A solenoid coil slides over a steel tube, and this part keeps it there. A fitter changes the coil in the field by taking off this part alone. It also has to keep water out of the joint between coil and tube.

Measured outwards from the coil's end face, the tube has:
- a plain 22 mm shank to 4.1 mm, tapering to 20.4 mm at 6.5 mm
- an M22 × 1 thread from 8.5 to 18 mm, tapering from 22 mm wide at 15.6 mm to 20.4 mm at its end
- a lip, tapering from 20.4 mm wide at 18.5 mm to 17.5 mm wide at 20.5 mm
- a 14 mm nose to 21.5 mm, with an 8 mm override plunger that ends at 22 mm.

The plunger must stay in reach of a rod, but be guarded against knocks. A 22 × 1.5 mm O-ring lies round the tube, against the coil's face.

Clamp the coil with about 0.9 kN, even if it comes out slightly short. Outdoors, −20 to 60 °C, beside a hot coil; 3,000 a year.

Clamping, sealing and guarding the plunger fit into one moulding of glass-filled nylon. Its thread is formed by a core that unscrews, so nothing is machined.

The mouth is a 45° cone, 26.2 mm wide at the coil. Between cone, tube and coil face there is room for a circle of only 1.23 mm, so the 1.5 mm cord is squeezed 18% and pressed onto both tube and coil.

The nut can travel 1.1 mm further before it meets the tube's lip, so a short coil is still clamped. For 0.9 kN the nut needs about 4 N m (0.2 × 900 N × 0.022 m). Its end face then presses on the coil with 6 MPa (900 N / 144 mm²).

The outer end closes in to a 14.5 mm hole. The plunger ends 3.5 mm behind its rim, open to a rod but not to a knock. Eight flats, 27.5 mm across, give a grip.

The model, in OpenSCAD:

```openscad
// Coil nut.

$fn = 96;
eps = 0.01;

M22_D = 22;
DRAFT = 1;
COIL_L = 54;
NUT_D = 29.5;
NUT_L = 25.5;
NUT_FACE = 21.5;
NUT_HOLE = 14.5;
TUBE_RELIEF = 60.5;
RELIEF_W = 2;
LIP_Z = 72;
NUT_SEAT = 26.2;  // the O-ring's recess
NUT_THREAD = [TUBE_RELIEF + RELIEF_W - COIL_L, LIP_Z - COIL_L];  // it starts 2 beyond the taper of the tube's shank
RIM_H = 2.5;
GRIP_H = 11.5;  // each of the grip's two tapers

// A solid of revolution about Z through [diameter, z] points, closed along the axis.
module shaft(profile) {
    rotate_extrude()
        polygon([
            [0, profile[0][1]],
            for (p = profile) [p[0] / 2, p[1]],
            [0, profile[len(profile) - 1][1]]
        ]);
}

NUT_INSIDE = [
    [NUT_SEAT, -eps],
    [NUT_SEAT, 0],
    [M22_D + 0.8, (NUT_SEAT - M22_D - 0.8) / 2],
    [M22_D + 0.5, NUT_THREAD[0]],
    [M22_D, NUT_THREAD[0]],
    [M22_D, NUT_THREAD[1]],
    [17.5, NUT_L - 3],
    [NUT_HOLE, NUT_L - 3],
    [NUT_HOLE - 0.2, NUT_L],
    [NUT_HOLE - 0.2, NUT_L + eps]
];

// eight grip flats
module grip() {
    flat = NUT_D / 2 - 1;
    flat_mid = flat - GRIP_H * tan(DRAFT);
    flat_top = flat_mid - GRIP_H * tan(7);
    k = 1 / cos(180 / 8);  // from flat to corner

    rotate([0, 0, 15])
        rotate_extrude($fn = 8)
            polygon([
                [0, 0],
                [flat * k, 0],
                [flat * k, RIM_H],
                [flat_mid * k, RIM_H + GRIP_H],
                [flat_top * k, RIM_H + 2 * GRIP_H],
                [0, RIM_H + 2 * GRIP_H]
            ]);
}

module nut() {
    difference() {
        intersection() {
            union() {
                grip();
                // the rim, trimmed to size by the turned outline
                translate([0, 0, -1])
                    cylinder(d = NUT_D + 2, h = RIM_H + 1);
            }
            shaft([[NUT_D, 0], [NUT_D - 0.4, 13], [NUT_D - 2.4, NUT_L - 4.5], [NUT_FACE, NUT_L]]);
        }
        shaft(NUT_INSIDE);
    }
}

nut();
```
